- Guides the balls and the piston of a ball-lock tool changer; the tool's ring slides over it.
- Datum: lock axis in the coupling face, Z toward the tool.
- Tool ring: 30.1 mm bore, 15 mm deep. Three slots, 8.4 mm wide out to R17.4 and open to its face, pass the balls at 30°, 150° and 270°, which stand out when the tool goes on and comes off.
- Six 8 mm balls, centres at Z 7, every 60° from 30°. They move between 10.5 and 13.1 mm off the axis and must stay captive with no tool on.
- Three of them each push forward with up to 1.0 kN.
- Piston: 18.92 mm rod with a 16 x 1.5 O-ring, reaching Z 13.5. Its hub stops at Z −8.5. A 2 mm guide pin at X 12.1 reaches Z 2.
- Body: pocket 37.2 x 45.2 x 5.5 with 3.2 mm corner radii, over a 32 mm bore. A 33 x 1.5 O-ring in a 36 mm recess round the bore seals on the flange's back. M5 screws from behind at (±13.75, ±17.5), tips at Z −0.4.
- Oil mist, 60 °C, a million strokes. 1,000 a year.

Most surfaces are round about the lock axis, so the holder is turned from 7075-T6 bar and its flange milled to 37 x 45 mm. Hard anodising protects the 19 mm bore in which the rod and its seal slide.

The boss is 30 mm across and 13.5 mm high, which fits the ring. Each ball hole is 8.1 mm and closes outward in a 28° cone, 14° a side, to 7.4 mm. The ball seats on the cone all round at 13.3 mm off the axis, so it reaches its working 13.1 mm but cannot leave.

The flange corners lie on a 53 mm circle and clear the pocket's radii. A 31.92 mm spigot centres the holder in the cylinder, and its end is the piston's stop.

Three balls at 1.0 kN put about 750 N on each M5 screw. The threads engage about 5 mm of flange, roughly 19 MPa in shear.

The guide pin's hole is blind, 2.2 mm wide and 11 mm deep, and leaves 1.5 mm to the rod's bore.

The model, in CadQuery:

```python
"""Ball holder."""

from math import radians, tan
import cadquery as cq

EDGE = 0.3                                   # edge break and small lead-in
LEAD = 0.5                                   # lead-in of seats and threads
M5 = 5
DRILL_POINT = 118
FLANGE_W, FLANGE_H, FLANGE_T, FLANGE_D = 37, 45, 5.5, 53
FLANGE_SCREW_X, FLANGE_SCREW_Y = 13.75, 17.5
BOSS_D, BOSS_H, BOSS_EDGE_R = 30, 13.5, 0.6
GUIDE_D = 19
RUN_PLAY = 0.08
SPIGOT_END = -8.5                            # pilot and piston stop
BALL_D, BALL_Z = 8, 7
BALL_HOLE_D, BALL_MOUTH_D, LIP_ANGLE = 8.1, 7.4, 14      # each hole closes in a cone, on which its ball seats all round
LIP_FOOT = BOSS_D / 2 - (BALL_HOLE_D - BALL_MOUTH_D) / 2 / tan(radians(LIP_ANGLE))
LOCK_ANGLES, PUSH_ANGLES = (90, 210, 330), (30, 150, 270)
BORE_D = 32
BORE_LEAD, SEAL_LEAD_ANGLE = 0.8, 30
GUIDE_PIN_X = 12.1
GUIDE_HOLE_D, GUIDE_HOLE_DEPTH = 2.2, 11


def half_section(*corners):
    """The sketch of a round piece or hole, from (diameter, z) corners, to revolve about Z."""
    return cq.Workplane("XZ").polyline([(d / 2, z) for d, z in corners]).close()


def hole_form(*corners):
    """A stepped hole along Z, from (diameter, z) corners."""
    end = [(0, corners[-1][1])] if corners[-1][0] else []
    return half_section((0, corners[0][1]), *corners, *end).revolve(360, (0, 0, 0), (0, 1, 0))


def point(d):
    """The length of a twist drill's point."""
    return d / 2 / tan(radians(DRILL_POINT / 2))


spigot = BORE_D - RUN_PLAY
holder = (
    half_section((0, BOSS_H), (BOSS_D, BOSS_H), (BOSS_D, 0), (FLANGE_D, 0), (FLANGE_D, -FLANGE_T), (spigot, -FLANGE_T),
                 (spigot, SPIGOT_END + EDGE), (spigot - 2 * EDGE, SPIGOT_END), (0, SPIGOT_END))
    .revolve(360, (0, 0, 0), (0, 1, 0))
    .edges("%CIRCLE").edges(">Z").fillet(BOSS_EDGE_R)
    .intersect(cq.Workplane("XY").box(FLANGE_W, FLANGE_H, 4 * BOSS_H))
    .edges("|X or |Y").edges("<Z").chamfer(EDGE)
)

# Guide bore, with a lead-in for the rod seal
holder = holder.cut(
    hole_form((GUIDE_D + 2 * EDGE, BOSS_H), (GUIDE_D, BOSS_H - EDGE), (GUIDE_D, SPIGOT_END + BORE_LEAD),
              (GUIDE_D + 2 * BORE_LEAD * tan(radians(SEAL_LEAD_ANGLE)), SPIGOT_END))
)

# Ball holes; their conical mouths keep the balls in
ball_hole = (
    hole_form((BALL_MOUTH_D - 2 * tan(radians(LIP_ANGLE)), BOSS_D / 2 + 1), (BALL_HOLE_D, LIP_FOOT), (BALL_HOLE_D, BALL_D))
    .rotate((0, 0, 0), (0, 1, 0), 90)
    .translate((0, 0, BALL_Z))
)
for a in LOCK_ANGLES + PUSH_ANGLES:
    holder = holder.cut(ball_hole.rotate((0, 0, 0), (0, 0, 1), a))

# Blind hole for the piston's guide pin
holder = holder.cut(
    hole_form((GUIDE_HOLE_D + 2 * EDGE, 0), (GUIDE_HOLE_D, -EDGE), (GUIDE_HOLE_D, -GUIDE_HOLE_DEPTH),
              (0, -GUIDE_HOLE_DEPTH - point(GUIDE_HOLE_D)))
    .rotate((0, 0, 0), (1, 0, 0), 180)
    .translate((GUIDE_PIN_X, 0, SPIGOT_END))
)

result = (
    holder.copyWorkplane(cq.Workplane("XY"))
    .rarray(2 * FLANGE_SCREW_X, 2 * FLANGE_SCREW_Y, 2, 2)
    .cskHole(M5, M5 + 2 * LEAD, 90)
)
```
